This is the street face of a laundry kiosk, and everything the customer touches is mounted on it. Measure x from the bay's inner wall, z from the floor; the customer's face is y = 0.

- The bay's outer edge is x = -300, the module's side x = 550. A header starts at z = 1,731.
- Orders 100 mm thick come out at x = -150, between z = 147 and 1,634. No whole body may get in: under 180 mm by ISO 13857.
- A bucket door 347 mm wide turns at y = -18, z = 730. Shut, it fills x = 101.5 to 448.5, z = 716 to 1,016, flush with your face.
- A screen hood 348 x 270 mm passes through, leaning 10° with its top forward, its axis at x = 293, z = 1,398.
- The inner wall's front flange has holes at x = -18, z = 200, 700, 1,200 and 1,680.
- A foot is held to each side flange by M6 screws at y = -15, z = 90 and 120. A door covers the doorway; M5 screws hold its hinge to the flange at x = -300, at y = -17, z = 220, 690, 1,150 and 1,620. On that side all screws pass into nuts in the bay's outer wall.
- The door's check straps go on M5 studs at x = -250, z = 170 and x = -104, z = 1,700, its 22 mm switch at x = -50, z = 1,350.
- The shelf's front flange has holes at x = 50 and 500, z = 1,104, the bucket's lock at x = 230 and 320, z = 1,040.
- A console plate on your face has M4 studs at x = 48 and 502, z = 1,158, 1,397 and 1,636, and at x = 95, 246 and 455, z = 1,685.
- A card reader 40 x 70 mm comes through at x = 490, z = 1,030, with M4 holes 50 mm above and below. The speaker sits at x = 52, z = 1,030, with M4 holes 44 mm above and below. Receipts come out at x = 388 to 478, z = 1,208 to 1,222; a camera looks out at x = 238, z = 1,570.

People lean on the open bucket with up to 250 N. Street air, daily wiping. 20 a year.

One sheet carries every opening, so their positions come from a single laser cut and not from assembly. It is 2 mm DC01, 850 x 1,730 mm, with 30 mm flanges folded back on all four sides to stiffen it and give the feet and hinge something to screw to.

The doorway is 160 x 1,570 mm. That leaves 30 mm on each side of an order and stays under the 180 mm that would admit a body. The chute opening of 350 x 310 mm leaves 1.5 mm beside the bucket, 6 below and 4 above.

The hood leans, so its opening is upright but taller than the hood: 348.4 x 275 mm. That leaves a tight fit for welding.

Most studs are pressed in from the front, so no screw heads face the street. The panel is powder-coated only after hood, chute baffle and pivot lugs are welded in. The bucket turns freely on those lugs and stops against the baffle, so the lean reaches the sheet through both: the lugs at the sides of the opening, and the baffle's welds, which take the moment.

The part in FreeCAD (millimetres):

```python
"""Front panel."""

import math
import FreeCAD as App
import Part
from FreeCAD import Vector

X, Y = Vector(1, 0, 0), Vector(0, 1, 0)
SHEET = 2
RETURN = 30  # depth of flanges
BAY_X = -300
SCREW_LINE = 18
MODULE_W, FRONT_H = 550, 1730
MID_X = MODULE_W / 2
SHELF_Z = 1120
TICKET_X, TICKET_Z = (388, 478), (1208, 1222)
CLIP_X = 238
CLIP_Z = 1570
READER_AT = (490, 1030)
SPEAKER_AT = (52, 1030)
SCREEN_LEAN = 10
SCREEN = Vector(293, -46, 1406)
SCREEN_W = 348
HOOD_W = SCREEN_W
HOOD_H = 270
DOORWAY = ((-230, -70), (110, 1680))  # a slot of 160: from 180 on, ISO 13857 counts it as a way in for the whole body
STRAP_X = -104
STRAP_ZS = (170, 1700)
JAMB_TAIL = 20
JAMB_STRAP_X = DOORWAY[0][0] - JAMB_TAIL  # the lower strap is fast to the jamb, so that its slack hangs clear of the door's bottom rim
HINGE_SCREW_ZS = (220, 690, 1150, 1620)
DOOR_SWITCH_AT = (-50, 1350)
CASE_Z = (7, 43)
CASE_PITCH = 90
KEEPER_GAP = 5
CHUTE_X, CHUTE_Z = (100, 450), (710, 1020)
PANEL_D = 22
PANEL_KEY = (3.2, 13)
CLEAR = {3: 3.4, 4: 4.5, 5: 5.5, 6: 6.6, 8: 9}
CLINCH_HOLE = {4: 5.4, 5: 6.4, 6: 8.7}


def about(middle, size):
    return (middle - size / 2, middle + size / 2)


def inset(limits, by):
    return (limits[0] + by, limits[1] - by)


RIGHT_FOOT_SCREWS = [Vector(MODULE_W, -RETURN / 2, z) for z in (90, 120)]
LEFT_FOOT_SCREWS = [Vector(BAY_X, -RETURN / 2, z) for z in (90, 120)]
WALL_STUDS = [Vector(-SCREW_LINE, 0, z) for z in (200, 700, 1200, 1680)]
SHELF_STUDS = [Vector(x, 0, SHELF_Z - 16) for x in (50, MODULE_W - 50)]
CONSOLE_STUDS = [Vector(x, 0, z) for x in (48, 502) for z in (1158, 1397, 1636)] + [Vector(x, 0, 1685) for x in (95, 246, 455)]
READER_STUDS = [Vector(READER_AT[0], 0, READER_AT[1] + z) for z in (-50, 50)]
SPEAKER_STUDS = [Vector(SPEAKER_AT[0], 0, SPEAKER_AT[1] + z) for z in (-44, 44)]
CHUTE_LOCK_STUDS = [Vector(x, 0, CHUTE_Z[1] - KEEPER_GAP + sum(CASE_Z) / 2) for x in about(MID_X, CASE_PITCH)]
DOOR_SWITCH = Vector(DOOR_SWITCH_AT[0], 0, DOOR_SWITCH_AT[1])
POST_SCREWS = [Vector(BAY_X, -17, z) for z in HINGE_SCREW_ZS]
PANEL_STRAP_STUDS = [Vector(x, 0, z) for x, z in zip((JAMB_STRAP_X, STRAP_X), STRAP_ZS)]


def block(x, y, z):
    """A block between three pairs of limits."""
    low = Vector(min(x), min(y), min(z))
    return Part.makeBox(*(max(v) - min(v) for v in (x, y, z)), low)


def holes(points, d, way=Y):
    """Cylinders along way, 10 to each side of the points."""
    return [Part.makeCylinder(d / 2, 20, p - way * 10, way) for p in points]


def panel_hole(point):
    """For a 22 mm device, with the keyway below."""
    key = block(about(point.x, PANEL_KEY[0]), through, (point.z - PANEL_KEY[1], point.z))
    return holes([point], PANEL_D + 0.4) + [key]


def prism(axis, limits, points, radii):
    """A right-angled polygon, its corners rounded, extruded through a span. Its coordinates are (y, z), (x, z) or (x, y)."""
    start, length = min(limits), max(limits) - min(limits)
    if axis == "x":
        corners, run = [Vector(start, u, v) for u, v in points], Vector(length, 0, 0)
    elif axis == "y":
        corners, run = [Vector(u, start, v) for u, v in points], Vector(0, length, 0)
    else:
        corners, run = [Vector(u, v, start) for u, v in points], Vector(0, 0, length)
    bends = []
    for k, (p, r) in enumerate(zip(corners, radii)):
        a = (corners[k - 1] - p).normalize()
        b = (corners[(k + 1) % len(corners)] - p).normalize()
        bends.append((p + a * r, p + (a + b) * (r * (1 - math.sqrt(0.5))), p + b * r))
    edges = []
    for k, (first, middle, last) in enumerate(bends):
        edges.append(Part.LineSegment(bends[k - 1][2], first).toShape())
        if radii[k]:
            edges.append(Part.Arc(first, middle, last).toShape())
    return Part.Face(Part.Wire(edges)).extrude(run)


def window(a, b, radius=2):
    """A rounded rectangle through the sheet."""
    return prism("y", through, [(a[0], b[0]), (a[1], b[0]), (a[1], b[1]), (a[0], b[1])], [radius] * 4)


def slot(x, z, length, width):
    """A slot along x through the sheet."""
    y, r = through[0], width / 2
    x0, x1 = about(x, length - width)
    outline = Part.Wire([
        Part.LineSegment(Vector(x0, y, z - r), Vector(x1, y, z - r)).toShape(),
        Part.Arc(Vector(x1, y, z - r), Vector(x1 + r, y, z), Vector(x1, y, z + r)).toShape(),
        Part.LineSegment(Vector(x1, y, z + r), Vector(x0, y, z + r)).toShape(),
        Part.Arc(Vector(x0, y, z + r), Vector(x0 - r, y, z), Vector(x0, y, z - r)).toShape(),
    ])
    return Part.Face(outline).extrude(Vector(0, through[1] - through[0], 0))


def fold(axis, limits, face, back, t=SHEET):
    """Sheet bent to a channel through a span, between its outer face and its back; the inside radius is t."""
    return prism(axis, limits, face + back, (0, 2 * t, 2 * t, 0, 0, t, t, 0))


def pan(base, rim, a, b, t=SHEET):
    """A tray whose four sides go back from base to rim along y and close at the corners. a and b: its outside, b being z."""
    (a0, a1), (b0, b1) = inset(a, t), inset(b, t)
    ends = fold(
        "x", inset(a, 2 * t),
        [(rim, b[0]), (base, b[0]), (base, b[1]), (rim, b[1])],
        [(rim, b1), (base - t, b1), (base - t, b0), (rim, b0)], t)
    sides = fold(
        "z", inset(b, 2 * t),
        [(a[1], rim), (a[1], base), (a[0], base), (a[0], rim)],
        [(a0, rim), (a0, base - t), (a1, base - t), (a1, rim)], t)
    flanges = [block(side, (base - 2 * t, rim), b) for side in ((a[0], a0), (a1, a[1]))]
    return ends.multiFuse([sides] + flanges).removeSplitter()


def hood_opening(y0, y1, gap):
    """x and z limits of an upright opening that the leaning hood passes between y0 and y1."""
    lean = math.radians(SCREEN_LEAN)
    rise = HOOD_H / 2 / math.cos(lean) + gap
    middle = [SCREEN.z - (y - SCREEN.y) * math.tan(lean) for y in (y1, y0)]
    return about(SCREEN.x, HOOD_W + 2 * gap), (middle[0] - rise, middle[1] + rise)


def console_openings(gap):
    return [
        window(*hood_opening(-SHEET, 4 * gap, gap), 1),
        window(inset(TICKET_X, -1), inset(TICKET_Z, -1)),
    ] + holes([Vector(CLIP_X, 0, CLIP_Z)], 16)


through = (-SHEET - 1, 1)
panel = pan(0, -RETURN, (BAY_X, MODULE_W), (0, FRONT_H))

cuts = console_openings(0.2)
cuts.append(window(*DOORWAY, 10))
cuts.append(window(CHUTE_X, CHUTE_Z))
cuts.append(window(about(READER_AT[0], 42), about(READER_AT[1], 72)))
cuts += [slot(SPEAKER_AT[0], SPEAKER_AT[1] + 8 * k, 40, 4) for k in range(-2, 3)]
cuts += panel_hole(DOOR_SWITCH)
cuts += holes(WALL_STUDS + SHELF_STUDS + PANEL_STRAP_STUDS + CHUTE_LOCK_STUDS, 5)
cuts += holes(READER_STUDS + SPEAKER_STUDS, 4)
cuts += holes(CONSOLE_STUDS, CLEAR[4])
cuts += holes(LEFT_FOOT_SCREWS, CLEAR[6], X)
cuts += holes(POST_SCREWS, CLEAR[5], X)
cuts += holes(RIGHT_FOOT_SCREWS, CLINCH_HOLE[6], X)

result = panel.cut(cuts).removeSplitter()
Part.show(result)
```
